Between a gripper's yoke and its piston runs a short rod that pulls with up to 3,230 N and slides 10.9 mm in oiled air at 10 bar. Its datum is the face where it meets the yoke, which offers a 5/16-24 through thread 10.6 mm long. A hardcoated bushing with a 12.7 mm bore and a lip seal surrounds the rod, from 0.4 to 16.4 mm behind the datum when retracted.

The piston's 12.7 mm pilot bore, with an O-ring in it, slides on from the rear and bottoms at 34.3 mm. A 1/4-20 screw through the piston enters the rod's end by 16.7 mm. The sliding surface mustn't be gripped by a tool, and the rod has to be tightened before the piston goes on. We use 500 a year.

The rod is turned from bright C45 bar, ground centreless and hard chromed, because a lip seal runs on it. At 12.58 mm it leaves 0.12 mm for the chrome and the bushing's coat.

It is tightened from the piston end by a hex socket, 8 mm across flats and 4.5 mm deep, broached around the mouth of the screw hole. So no tool touches the sliding surface. With 12 N m the stud is preloaded to about 12 / (0.2 × 0.008) = 7.5 kN, over twice the greatest pull, and the joint at the shoulder stays shut.

The preload makes the stud's relief the section to watch. It is 6.4 mm in diameter, which gives 233 MPa in tension, with a full 1 mm radius instead of a corner. The rear end has a 30 degree lead-in, 1 mm long, to pass the O-ring. The 1/4-20 thread is 20 mm deep, so the screw doesn't bottom.

The part in FreeCAD (millimetres):

```python
"""Piston rod."""

import FreeCAD as App
import Part
from FreeCAD import Vector
from math import cos, radians, sin, sqrt, tan

IN = 25.4
EDGE = 0.3  # break on outside edges
SEAL_LEAD, SEAL_LEAD_ANGLE = 1.0, 30  # lead-in that a seal passes
SEAL_FLARE = SEAL_LEAD * tan(radians(SEAL_LEAD_ANGLE))
UNC_1_4 = (IN / 4, 5.1)  # diameter and tap drill
UNF_5_16_D = 5 / 16 * IN
PISTON_SCREW = UNC_1_4  # tightened to 8 N m
TAP_ROOM, DRILL_POINT = 3, 118  # drilled beyond a blind thread, and the angle that a drill leaves
COAT_PLAY = 0.12  # off a shaft, for its coat and that of its bore
ROD_BORE = IN / 2
ROD_D, ROD_L, ROD_TAP_DEPTH = ROD_BORE - COAT_PLAY, 34.3, 20
STUD_L, STUD_CHAMFER, RELIEF_D, RELIEF_R = 10.4, 0.8, 6.4, 1
SOCKET_AF, SOCKET_DEPTH, SOCKET_PILOT, SOCKET_ROOM = 8, 4.5, 8.1, 1.5  # in the piston end, for a 5/16 in hex key to ASME B18.3


def tapped_hole(thread, depth, top, room=TAP_ROOM):
    """A blind thread and its tap drill, down from the height top."""
    d, drill = thread
    bore = Part.makeCylinder(d / 2, depth, Vector(0, 0, top - depth))
    return bore.fuse(Part.makeCylinder(drill / 2, depth + room, Vector(0, 0, top - depth - room)))


def polyline(*points):
    """Lines through these points of the half section."""
    return Part.makePolygon([Vector(x, 0, z) for x, z in points])


def turned(wire):
    """A round piece from its half section."""
    return Part.Face(wire).revolve(Vector(0, 0, 0), Vector(0, 0, 1), 360)


rod_r, stud_r = ROD_D / 2, UNF_5_16_D / 2
pilot, floor = SOCKET_PILOT / 2, ROD_L - SOCKET_DEPTH - SOCKET_ROOM

# Rod and stud, with the thread relief between them
relief_x = RELIEF_D / 2 + RELIEF_R
relief_z = -RELIEF_R - sqrt(RELIEF_R**2 - (relief_x - stud_r)**2)
relief = Part.Arc(Vector(stud_r, 0, relief_z), Vector(RELIEF_D / 2, 0, -RELIEF_R), Vector(relief_x, 0, 0)).toShape()
outline = polyline(
    (relief_x, 0),
    (rod_r - EDGE, 0),
    (rod_r, EDGE),
    (rod_r, ROD_L - SEAL_LEAD),
    (rod_r - SEAL_FLARE, ROD_L),
    (0, ROD_L),
    (0, -STUD_L),
    (stud_r - STUD_CHAMFER, -STUD_L),
    (stud_r, -STUD_L + STUD_CHAMFER),
    (stud_r, relief_z),
)
rod = turned(Part.Wire([relief] + outline.Edges))

# Socket pilot, screw hole and hex socket
rod = rod.cut(turned(polyline(
    (0, ROD_L),
    (0, floor - pilot / tan(radians(DRILL_POINT / 2))),
    (pilot, floor),
    (pilot, ROD_L - EDGE),
    (pilot + EDGE, ROD_L),
    (0, ROD_L),
)))
rod = rod.cut(tapped_hole(PISTON_SCREW, ROD_TAP_DEPTH, ROD_L))
corner_r = SOCKET_AF / 2 / cos(radians(30))
hexagon = Part.makePolygon([
    Vector(corner_r * cos(radians(a)), corner_r * sin(radians(a)), ROD_L) for a in (0, 60, 120, 180, 240, 300, 0)
])
rod = rod.cut(Part.Face(hexagon).extrude(Vector(0, 0, -SOCKET_DEPTH)))

result = rod.removeSplitter()
Part.show(result)
```
